The cat enters a litter box's drum through this ring, which also binds the front ends of the drum's two half shells. Together these form a neck, 262 mm inside and 267 mm outside, ending 225 mm ahead of the drum's middle. Round it runs a bead 270 mm across, its crest about 2 mm behind the end. The neck has two notches, 16 mm wide and 4 mm deep, at top and bottom. Behind it the drum swells into a rounded shoulder, which at 277 mm across lies 218.6 mm ahead of the drum's middle; the ring must stop short of it. The doorway must be at least 190 mm wide and high, with a low edge that still holds litter back while the drum turns. Cats of 8 kg step on that edge. The ring comes off for service without tools and gets washed; plan for 50,000 a year.

A ring that snaps over both half shells acts as a hoop and needs no screws. Its skirt is 277 mm across and ends in a lip that goes behind the neck's bead with 0.6 mm of overlap all round. Stretching over it strains the skirt by 0.6 / 135 = 0.4 %, which polypropylene stands many times, and which also lets the moulding strip off its core.

From the front edge, five shallow ribs lead inward to a funnel with a wall of about 3 mm. The opening is 230 mm wide. At the bottom it is flattened to 99.5 mm below the axis, which gives paws a level sill about 68 mm wide and raises the barrier to the litter.

The sill is made to be stepped on. A funnel wall of 2.5 mm at the sides that climbs to the sill at 60 degrees would be only 1.3 mm thick at its foot there and 2.1 mm at the edge, and the edge would be a sharp wedge of 30 degrees. Reckoned as a plain strip, without help from the funnel's sides, the foot would see 78 N x 11 mm / (68 x 1.3² / 6 mm³) = 45 MPa under a cat of 8 kg; polypropylene yields at about 30 MPa. With a ribbed wall of 2 mm between its ribs, the same sum at the neck, 25 mm from the edge, gives 78 N x 25 mm / (68 x 2² / 6 mm³) = 43 MPa. So the wall below the doorway is at least 3 mm thick all the way from the skirt to the sill, measured square to its slope and between the ribs, which brings the stress down to about 8 MPa at the funnel's foot and 19 MPa at the neck. At the neck the ribbed wall gains this on the side toward the doorway, since the neck leaves no room behind it. Round the doorway runs a rim 3.2 mm thick, its edges rounded to a radius of 1.5 mm, with the crest at the sill 99.5 mm below the axis.

Two pairs of small ribs fit the neck's notches with 0.2 mm to spare each side, so the ring cannot creep round. Both notches are alike, though, so after a wash it also snaps on upside down, which puts the sill at the top and leaves the barrier 15.5 mm lower. Only an arrow guards against that: it stands 0.5 mm proud of the front face, under the sill, and points down. Lip and funnel both draw along the axis, so the mould needs no slides.

The model, in build123d:

```python
"""Entrance ring."""

from math import acos, cos, degrees, radians, sin, sqrt, tan
from build123d import *

DRUM_R = 256.5
CROWN_R, SHOULDER_R, BLEND = 500, 137, 13.5
SHOULDER_Y = (CROWN_R - SHOULDER_R) * sin(radians(BLEND))
SHOULDER_X = DRUM_R - CROWN_R + (CROWN_R - SHOULDER_R) * cos(radians(BLEND))
NECK_IN, NECK_OUT, NECK_END, NECK_BEAD = 131, 133.5, 225, 135  # the shells' neck at each end
NECK_KEY, NECK_KEY_Y = 16, 221  # width of the notches that clock the ring, and where they end behind the neck's edge
RING_R, RING_FRONT, RING_BACK, RIBS = 138.5, -228.1, -200, 5
RIB_FROM, RIB_TO = (128.5, -227.1), (119, -211)  # leaves 3 mm of wall at the neck's edge
DOOR_R, SILL, SILL_BLEND = 115, 99.5, 70
TURN = degrees(acos((SILL - SILL_BLEND) / (DOOR_R - SILL_BLEND)))  # of the blend on each side of the sill
MARKS = [TURN - 90, 90, 270 - TURN, 260 - TURN / 2, 252, 270, 288, 280 + TURN / 2, 270 + TURN]
RIM, RIM_EDGE = 3.2, 1.5  # thickness of the doorway's rim, and the radius of its edges
ARROW = [(-2, -130.3), (2, -130.3), (2, -132.2), (5, -132.2), (0, -135.7), (-5, -132.2), (-2, -132.2)]
UP = (0, 0, 1)
FRONT = (0, -1, 0)


def polar(r, angle, y=0, z=0):
    return Vector(r * cos(radians(angle)), y, z + r * sin(radians(angle)))


def rib(at, way, along, long, thick, length, draft=0.6):
    """A flat rib with its crest, long x thick, at at; it thickens along way toward its root."""
    grow, plane = 2 * length * tan(radians(draft)), Plane(at, x_dir=along, z_dir=way)
    return Solid.make_loft([Face.make_rect(long, thick, plane).outer_wire(), Face.make_rect(long + grow, thick + grow, plane.offset(length)).outer_wire()], True)


def drum_y(r, inset=0.0):
    return SHOULDER_Y + sqrt((SHOULDER_R - inset) ** 2 - (r - SHOULDER_X) ** 2)


def doorway(y, grow=0.0):
    """The doorway's outline with its flat sill, grown all round."""
    flat, r = (DOOR_R - SILL_BLEND) * sin(radians(TURN)), DOOR_R + grow
    corner = [Vector(s * flat, y, -SILL - grow) for s in (-1, 1)]
    blend = [Vector(s * flat, y, SILL_BLEND - SILL) + polar(SILL_BLEND + grow, 270 + s * TURN / 2) for s in (-1, 1)]
    return Wire([Edge.make_three_point_arc(*(polar(r, a, y) for a in MARKS[:3])), Edge.make_three_point_arc(polar(r, MARKS[2], y), blend[0], corner[0]),
                 Edge.make_line(*corner), Edge.make_three_point_arc(corner[1], blend[1], polar(r, MARKS[0], y))])


def throat(rounds, doors):
    """The funnel from the last rib to the doorway, through round sections (r, y) and then doorway sections (y, grow)."""
    sections = [Wire([Edge.make_three_point_arc(*(polar(r, a, y) for a in MARKS[k:k + 3])) for k in (0, 2, 4, 6)]) for r, y in rounds]
    return Solid.make_loft(sections + [doorway(*door) for door in doors], True)


def doorway_rim():
    """The rim that paws step on, with both inner edges rounded."""
    band = Solid.extrude(Face(doorway(RING_BACK - RIM, 2.4), [doorway(RING_BACK - RIM)]), (0, RIM, 0))
    return band.fillet(RIM_EDGE, [edge for end in band.faces().filter_by(Axis.Y) for edge in end.inner_wires()[0].edges()])


rim, seat = -drum_y(RING_R) - 0.2, -NECK_END - 0.05
ribs = [Vector(RIB_FROM) + (Vector(RIB_TO) - Vector(RIB_FROM)) * k / RIBS for k in range(RIBS + 1)]
with BuildPart() as ring:
    with BuildSketch():
        with BuildLine():
            for a, b in zip(ribs, ribs[1:]):
                SagittaArc(a, b, 0.48)
            Line(RIB_FROM, (RIB_FROM[0] + 1.2, RING_FRONT))
            Line((RIB_FROM[0] + 1.2, RING_FRONT), (RING_R - 2.3, RING_FRONT))
            RadiusArc((RING_R - 2.3, RING_FRONT), (RING_R - 0.3, RING_FRONT + 1.9), -2)
            # The skirt's lip snaps behind the bead of both shells
            Polyline((RING_R - 0.3, RING_FRONT + 1.9), (RING_R, rim), (NECK_BEAD + 0.7, rim - 0.5), (NECK_BEAD - 0.6, rim - 2.2), (NECK_BEAD - 0.6, 2.7 - NECK_END),
                     (NECK_BEAD + 0.25, 2.15 - NECK_END), (NECK_BEAD + 0.2, seat), (NECK_IN - 0.15, seat), (RIB_TO[0] + 3.8, RIB_TO[1]), RIB_TO)
        make_face()
    revolve(axis=Axis.Y)
    # The funnel, at least 3 mm thick below the doorway, square to its slope
    foot, start = RIB_TO[0] - 0.2, RIB_TO[1] - 0.3
    add(throat([(foot + 3.8, start), (foot + 2.9, start + 2.3)], [(RING_BACK, 3)])
        - throat([(foot, start - 0.01)], [(RING_BACK - RIM + 0.2, 1.6), (RING_BACK + 0.01, 1.6)]))
    add(doorway_rim())
    # The arrow under the sill shows which way up the ring goes
    add(Solid.extrude(Face(Wire.make_polygon([(x, RING_FRONT + 0.5, z) for x, z in ARROW])), FRONT))
    add([rib((k * (NECK_KEY / 2 - 1), -NECK_KEY_Y - 0.3, s * NECK_OUT), FRONT, UP, 5, 1.6, 4.2) for s in (-1, 1) for k in (-1, 1)])

result = ring.part
```
